Please design the back cover of a tilting camera; we need 200 a year. It's under water outside, and holds up to 1.5 bar of gas.

Distances are from the tilt axis, backward along the line of sight. The camera's housing is 64 mm round with two flats 51 mm apart, and its back face lies at 24.5 mm. There it has a 34 x 40 mm opening with a seal cord round it, inside 39.4 x 45.4, and four M2.5 threads at 10 mm and 25.5 mm from the centre lines, the larger distance along the flats.

The zoom camera block, 70 g, stands on your inner face and is held by two M2 screws 34.6 mm apart, in the same direction as the 25.5. When the camera tilts, your outside swings in a hollow of 41.3 mm radius round the tilt axis, between plates 52 mm apart.

The hollow shapes this one. A flat disc of 64 mm could reach back only 26 mm before its edge touched, so I turn a cone: 64 mm at 25 mm back, falling to 41 mm at 35. Both corners swing at 40.6 mm and clear by 0.7. Two flats, 51 mm apart, continue the housing's and pass between the plates.

Gas pushes on at most 1,790 mm² inside the seal, which is 270 N or 67 N per screw. So four M2.5 are plenty, with 2.5 mm of metal under heads partly sunk into the cone. The inner face is plain and closes the housing's cord.

The M2 threads for the zoom block are 5 mm deep and blind, so they add no leak path. A 26 mm recess in the inner face leaves a 5 mm floor. The material is 6061, anodised against sewage.

The model, in build123d:

```python
"""Rear cap. The origin is on the tilt axis, x runs along that axis, and z points forward along the line of sight: distances backward are negative."""

from build123d import *

SIDES = (1, -1)  # left, right
PITCH = {2: 0.4, 2.5: 0.45, 3: 0.5, 4: 0.7, 5: 0.8, 6: 1}  # ISO 261 coarse
CLEAR = {2: 2.2, 2.5: 2.7, 3: 3.4, 4: 4.5, 5: 5.5, 6: 6.6}
SINK = {2: 4.2, 2.5: 5, 3: 6, 4: 8, 5: 9.5, 6: 11}
TUB_W = 100
CAMERA_D = 64
CAMERA_W = 51
CAMERA_BACK = -24.5
CAMERA_FLAT = 26
CAMERA_END = -35
CAMERA_END_D = 41
CAMERA_HOLES = (20, 51)
ZOOM_HOLES = 34.6
DOWN = (Align.CENTER, Align.CENTER, Align.MAX)
FLIP = Rot(180, 0, 0)


def up(z):
    return Pos(0, 0, z)


def ring(pcd, count, z, start=0, down=False):
    return [Rot(0, 0, start + 360 * k / count) * Pos(pcd / 2, 0, z) * (FLIP if down else Pos()) for k in range(count)]


def corners(place, size):
    return [place * Pos(u * size[0] / 2, v * size[1] / 2) for u in SIDES for v in SIDES]


def within(place, spots, lift=0):
    return [place * s * up(lift) for s in spots]


def drill(places, d, depth):
    with Locations(*places):
        Cylinder(d / 2, depth, align=DOWN, mode=Mode.SUBTRACT)


def tap(places, m, depth, pitch=None):
    """A blind thread; its tap drill goes two pitches deeper."""
    pitch = pitch or PITCH[m]
    drill(places, m, depth)
    drill(places, m - pitch, depth + 2 * pitch)


def counterbore(places, m, depth, sink):
    drill(places, CLEAR[m], depth)
    drill(places, SINK[m], sink)


def section(points):
    """Half the section of a turned piece, from (diameter, z) or (diameter, z, chamfer)."""
    corner = [Vector(p[0] / 2, p[1]) for p in points]
    outline = []
    for k, (p, c) in enumerate(zip(points, corner)):
        ways = corner[k - 1] - c, corner[(k + 1) % len(points)] - c
        outline += [c + w.normalized() * p[2] for w in ways] if len(p) > 2 else [c]
    with BuildSketch(Plane.XZ) as half:
        with BuildLine():
            Polyline(*outline, close=True)
        make_face()
    return half.sketch


def flat(d, z0, z1, angle=0):
    """A flat on a shaft, d / 2 from its axis."""
    with Locations(Rot(0, 0, angle) * Pos(d / 2, 0, z0)):
        Box(TUB_W, TUB_W, z1 - z0, align=(Align.MIN, Align.CENTER, Align.MIN), mode=Mode.SUBTRACT)


CAMERA_SCREWS = corners(up(CAMERA_BACK) * FLIP, CAMERA_HOLES)
REAR_CAP_SECTION = [(0, CAMERA_END), (CAMERA_END_D, CAMERA_END), (CAMERA_D, CAMERA_BACK - 0.5), (CAMERA_D, CAMERA_BACK), (26, CAMERA_BACK, 0.5), (26, CAMERA_END + 5), (0, CAMERA_END + 5)]
ZOOM_SCREWS = ring(ZOOM_HOLES, 2, CAMERA_BACK, 90)

with BuildPart() as cap:
    revolve(section(REAR_CAP_SECTION), Axis.Z)
    for angle in (0, 180):
        flat(CAMERA_W, CAMERA_END, CAMERA_FLAT, angle)
    counterbore(within(Pos(), CAMERA_SCREWS, CAMERA_BACK - CAMERA_END), 2.5, CAMERA_BACK - CAMERA_END, CAMERA_BACK - CAMERA_END - 2.5)
    tap(ZOOM_SCREWS, 2, 5)

result = cap.part
```
